A sliding fork sets the tension of a crawler's track. This small part stands on the fork and takes the push of the tension screw.

Requirements, with the screw's axis as datum:
- The screw is M12 and level, with a nut on each side of the part.
- The fork's flat top lies 31.5 mm below the axis.
- Between them, 27 to 31 mm below the axis, is the roof of the track beam. The part passes through a window in it, 34 mm wide and 86 mm long in the screw's direction.
- The screw pushes with up to 1,470 N while the track is set. A clamped axle bolt then carries the driving peaks, which could reach 2,930 N.
- A spanner must reach the nuts from the machine's outer side, over the beam's roof. The track's upper run passes above them, and its guide horns come down to about 45 mm over the axis.
- Exposed to mud. 600 are needed a year.

The push acts 31.5 mm above the foot, so bending at the foot decides the thickness. The window allows 34 mm of width; I use 30 mm. At 8 mm thick the root sees 1,470 × 31.5 / 320 mm³ = 145 MPa, which S235 bears.

The driving peak of 2,930 N would give 288 MPa and bend it, so the lug depends on the axle bolt being tight. I accept that, because the bolt has to be tightened after every setting anyway.

It is a flat laser-cut plate, welded to the fork along its foot, on the two wide faces only: beside the narrow edges the window leaves 2 mm, too little for a bead. The screw's hole is 13 mm, loose enough for a slightly tilted weld. The top ends 17 mm above the axis with 12 mm corners, which leaves 10.5 mm of steel over the hole.

The part in OpenSCAD (millimetres):

```openscad
// Fork lug. The screw's axis is the z axis, and y points up; FORK_TOP and TENSION_Z are heights above the ground.

$fn = 96;

CLEAR = 13;  // hole for an M12 bolt
FORK_TOP = 171.5;
TENSION_Z = 203;
TENSION_T = 8;
TENSION_W = 30;
LUG_TOP = 17;
CORNER_R = 12;

foot = FORK_TOP - TENSION_Z;
half = TENSION_W / 2;

module outline() {
    hull() {
        translate([-half, foot])
            square([TENSION_W, LUG_TOP - CORNER_R - foot]);
        for (x = [-1, 1])
            translate([x * (half - CORNER_R), LUG_TOP - CORNER_R])
                circle(r = CORNER_R);
    }
}

module lug() {
    linear_extrude(height = TENSION_T, center = true)
        difference() {
            outline();
            circle(d = CLEAR);
        }
}

lug();
```
